In a ball launcher, a motor's crank sets the elevation of the throwing head through this link. A spring raises the head; the link only has to pull it down.
- Crank end: a pin with a plain bush of 8 mm outside diameter, on a 20 mm crank.
- Head end: a bush of 8 mm outside diameter, pressed in, on a pin 53 mm from the tilt axis.
- Working distance between the pins: 70 mm.
- If the rising head meets a hand, the crank must be able to run on to the end of its stroke, up to 40 mm toward the head, without pushing it.
- Each end has just under 4 mm for the link beside the bush's flange: up to the screw's head at the crank, and up to the post that carries the pin at the head.
- The drive can pull with 10 N m at the head, which is 190 N in the link.
- Runs dry, inside the housing. 1,500 a year.

A link that pulls and never pushes can have a slot at one end. I put it at the crank, running 40 mm from the working position toward the head. In normal use the spring keeps the pin against the slot's outer end, so there is no play. When the head is held, the pin travels along the slot. The 20 mm crank moves its pin up to 2 × 20 = 40 mm, and the slot takes all of it. A slot with 20 mm of travel would end halfway, and with the head held low the link would then push it against the hand with the drive's force. The 40 mm still leave 22 mm of steel between the slot and the head's hole.

The rest is a flat bar, laser-cut from 3 mm S235, which fits the space beside each flange. It is 16 mm wide with round ends. Beside the slot that leaves 2 × 3.9 × 3 = 23 mm² of steel, and 190 N stresses it to 8 MPa. Stiffness and a decent bearing width matter more here than strength.

The slot is 8.2 mm wide, so the 8 mm bush slides freely. The head's hole is reamed to 8 mm, because a laser-cut edge is too rough and tapered for a pressed bush. Zinc plating keeps rust away.

The model, in OpenSCAD:

```openscad
// Tilt link. The spring keeps the crank's pin at the slot's end; if the rising head meets something, the pin runs on in the slot.

$fn = 96;

PLATE_T = 3;
LINK_BUSH_D = 8;
LINK_END_R = 8;
TILT_LINK_L = 70;
TILT_GIVE = 40;  // twice the crank's 20 mm, so that a hand in the rising head's way feels no more than the spring
TILT_SLOT_W = LINK_BUSH_D + 0.2;

// Round holes.
module holes(d, places) {
    for (p = places) translate(p) circle(d = d);
}

// A slot along x, from the origin to l between the centres of its ends.
module slot(l, w) {
    hull() {
        circle(d = w);
        translate([l, 0]) circle(d = w);
    }
}

module tilt_link(length, give) {
    linear_extrude(PLATE_T)
        difference() {
            slot(length, 2 * LINK_END_R);
            holes(LINK_BUSH_D, [[0, 0], [length, 0]]);
            if (give > 0) slot(give, TILT_SLOT_W);
        }
}

tilt_link(TILT_LINK_L, TILT_GIVE);
```
